Under each arm of an electric multirotor hangs a cylindrical capacitor pack on two stiff solder leads. Vibration would break the joints, so something must sit between pack and arm for a cable tie to pull against.

- The arm is round, 47 mm in diameter at this place. Its underside is the datum.
- The pack is 21 mm in diameter and parallel to the arm, with its axis 44 mm below the datum.
- Two 6 mm power leads run along the arm, one on each side, with centres 11 mm from the middle. The same tie holds them in.
- The tie is 4.8 mm wide.
- The pack weighs 38 g.
- Spray and propeller wind.
- 16 a year.

The gap between arm and pack is 33.5 mm, and the filler should be soft, light and unable to soak up water. Closed-cell foam does that, and the profile can be laser-cut from sheet with no tool.

The pad is a block with a hollow at each end: one for the arm, one for the pack. Both hollows are cut 0.6 mm smaller in diameter than what they hold, so the foam is already pressed when the tie goes on. The horns of the hollows stop the pack from sliding sideways.

Its width is 16 mm, exactly the space between the two power leads, so they lie against its flanks and the tie keeps them there. Along the arm it is 15 mm long, three times the tie's width, so the tie doesn't slip off its end.

The part in CadQuery (millimetres):

```python
"""Capacitor pad. y points up, with 0 at the arm's underside; z runs along the arm, with 0 at the middle of the tie."""

import math
import cadquery as cq

CONE_SLOPE = 1.8
SKIN_END = 95
SKIN_R = 17
TIE_W = 4.8
PAD_RISE = 3
CAPS_D = 21
CAPS_Z = -44
CAPS_TIE_X, CAPS_PAD_L, CAPS_PAD_W = -300, 15, 16  # one tie draws the capacitors against their pad, and grips the leads beside it


def cone_r(x):
    """The skin's outer radius; x is 0 at its small end and negative toward the hub."""
    return SKIN_R - x * math.tan(math.radians(CONE_SLOPE))


def capacitor_seat(play=0.0):
    """The arm and the capacitors, cut at their tie."""
    r = cone_r(CAPS_TIE_X + SKIN_END - TIE_W / 2)
    return (
        cq.Workplane("XY")
        .moveTo(0, r).circle(r + play / 2)
        .moveTo(0, CAPS_Z).circle((CAPS_D + play) / 2)
        .extrude(CAPS_PAD_L, both=True)
    )


pad = (
    cq.Workplane("XY")
    .center(0, (PAD_RISE + CAPS_Z) / 2)
    .rect(CAPS_PAD_W, PAD_RISE - CAPS_Z)
    .extrude(CAPS_PAD_L / 2, both=True)
    .cut(capacitor_seat(-0.6))
)

result = pad
```
